- The core of a drive wheel whose hub is moulded from glass-filled nylon round it.
- Shaft: Ø14.97, with a parallel key 5 mm wide and 25 long whose top lies 9.5 mm from the axis.
- Along the axle, from the inner end of the hub's boss at 0: a sleeve Ø15 x Ø20 presses on 0; the key runs from 1.5 to 26.5; the shaft ends at 28.5; an Ø18 washer under an M6 screw presses on 29.
- The hub's boss is Ø31 outside and needs 3 mm of nylon round the core.
- Torque 15 N m both ways, from a brake.
- Wet, with fertiliser and paint. 3,000 a year.

The key passes 15 N m at 7.5 mm: 2,000 N on 20 x 2 mm of flank, or 50 MPa. Nylon would creep under that, and under the screw's clamp. In steel both are harmless.

The core is turned from 303 stainless bar, Ø24 and 29 mm long. That leaves the boss 3 mm or more, and at the outside the torque is spread over 2,190 mm²: about 0.6 MPa. A knurl gives the nylon its hold.

The Ø15 bore has a 0.8 mm lead at the inner end, where the shaft enters. The keyway is 5 mm wide and 9.8 mm from the axis, 0.3 mm clear of the key's top. It runs through, so it can be broached, and 1.9 mm of steel remain at its corners.

The part in OpenSCAD (millimetres):

```openscad
// Hub insert. Knurled outside and moulded into the hub: it takes the key, and the clamp of the wheel screw.
//
// z runs outward along the axle, and the brief's 0 lies at z = 63. The knurl is not drawn: the outside is a plain cylinder here.

$fn = 96;
eps = 0.01;

SHAFT_D = 15;
HUB_Z = [63, 92];

WHEEL_KEY = [5, 25, 3];
INSERT_D = 24;
HUB_BORE = SHAFT_D;
HUB_KEYWAY = SHAFT_D / 2 + 2.3;

bore = HUB_BORE / 2;
r = INSERT_D / 2;
z0 = HUB_Z[0];
z1 = HUB_Z[1];

// A box from its ranges in x, y and z.
module block(x, y, z) {
    translate([x[0], y[0], z[0]])
        cube([x[1] - x[0], y[1] - y[0], z[1] - z[0]]);
}

module insert() {
    difference() {
        rotate_extrude()
            polygon([[bore + 0.8, z0], [r, z0], [r, z1], [bore, z1], [bore, z0 + 0.8]]);
        block([0, HUB_KEYWAY], [-WHEEL_KEY[0] / 2, WHEEL_KEY[0] / 2], [z0 - eps, z1 + eps]);
    }
}

insert();
```
